Hair and grit creep up the shaft of a robot vacuum's sweeping brush and ruin its bearing. I want a seal where the shaft leaves the robot's floor.

Heights are from the ground, diameters about the shaft.

- Shaft: 6.9, turning at 150 rpm.
- Bearing sleeve: fixed, bore 7.15, outside 10.2, ending at 9.3.
- Robot's floor: underside at 9.0, with a 10.6 hole round the sleeve.
- Brush hub: turns with the shaft; flat top at 8.3, 20 across.

The drive has little torque to spare: it gives about 0.04 N m, and the brush needs 0.03. The customer takes the hub off now and then, and the seal must stay behind. Two per robot, 200,000 a year.

The gap between sleeve and hub is 1 mm and the hub turns slowly, so a soft ring that lightly touches is enough. A rubber lip would seal harder but take torque that the brush needs.

I use felt 1 mm thick, die-cut as a plain ring. It fills the gap without being pressed hard. Its 7 mm bore just clears the 6.9 mm shaft, so hair finds no open path up to the bearing.

The outside is 14 mm, wider than the 10.6 mm floor hole. The ring therefore also covers the slit between sleeve and floor, and there it is squeezed to 0.7 mm. It stays well inside the 20 mm hub, which shields it from below.

Glue on the sleeve's end holds it when the hub comes off.

CAD program (CadQuery, mm):

```python
"""Brush felt. z = 0 is its lower face, which lies on the hub's top, 8.3 above the ground; z points up."""

import cadquery as cq

inner = 7
outer = 14
thickness = 1

result = cq.Workplane("XY").circle(outer / 2).circle(inner / 2).extrude(thickness)
```
